Needed: 160 a year of a side member for the fork that tensions a robot's rubber track. Two of them stand 148 mm apart and join the wheel's axle to a steel bridge, which a screw pushes forward. With the axle's centre as datum, the bridge is 36 mm high, 20 mm thick, and its rear face lies 187 mm behind. The axle's end is a 30 or 25 mm flat face with an M10 thread. The belt pulls the axle toward the bridge with up to 7 kN; it runs 13.5 mm outside the middle between the two members, so the outer one takes 4.1 kN and the inner one 2.9 kN. A fixed bar passes 41 mm above the axle's height and another 58 mm below it; frame plates lie 0.5 mm outside 5 mm of room. Grit and sewage get everywhere.

This is a strut in compression, flat enough for a 5 mm gap. I cut it from 5 mm 316 sheet by laser, with no bends, so one shape serves both sides of both forks.

The strap is 36 mm high to match the bridge, and it runs to the bridge's rear face, which gives the full 20 mm of overlap for welding. Its section of 180 mm2 carries the outer member's 4.1 kN at 23 MPa. Being thin, it could buckle first: taken as pinned over 187 mm, it holds about 20 kN, about five times the load.

Round the axle it widens to a disc of 48 mm, so that the whole end face of the axle bears on it, with an 11 mm hole for the M10 screw. It stays inside both bars.

The part in CadQuery (millimetres):

```python
"""Fork cheek."""

import cadquery as cq

CLEAR = {3: 3.4, 4: 4.5, 5: 5.5, 6: 6.6, 8: 9, 10: 11, 12: 13.5, 16: 17.5}
LINK, LINKS, TEETH = 72, 34, 10
AXLE_X = LINK * (LINKS - TEETH) / 4
FRAME_T = 5
FORK_H = 36
BRIDGE_X = -245

bar = cq.Workplane("XY").box(
    AXLE_X + BRIDGE_X, FORK_H, FRAME_T, centered=(False, True, False)
)

result = (
    cq.Workplane("XY")
    .circle(24)
    .extrude(FRAME_T)
    .union(bar)
    .faces(">Z")
    .workplane(origin=(0, 0, 0))
    .hole(CLEAR[10])
)
```
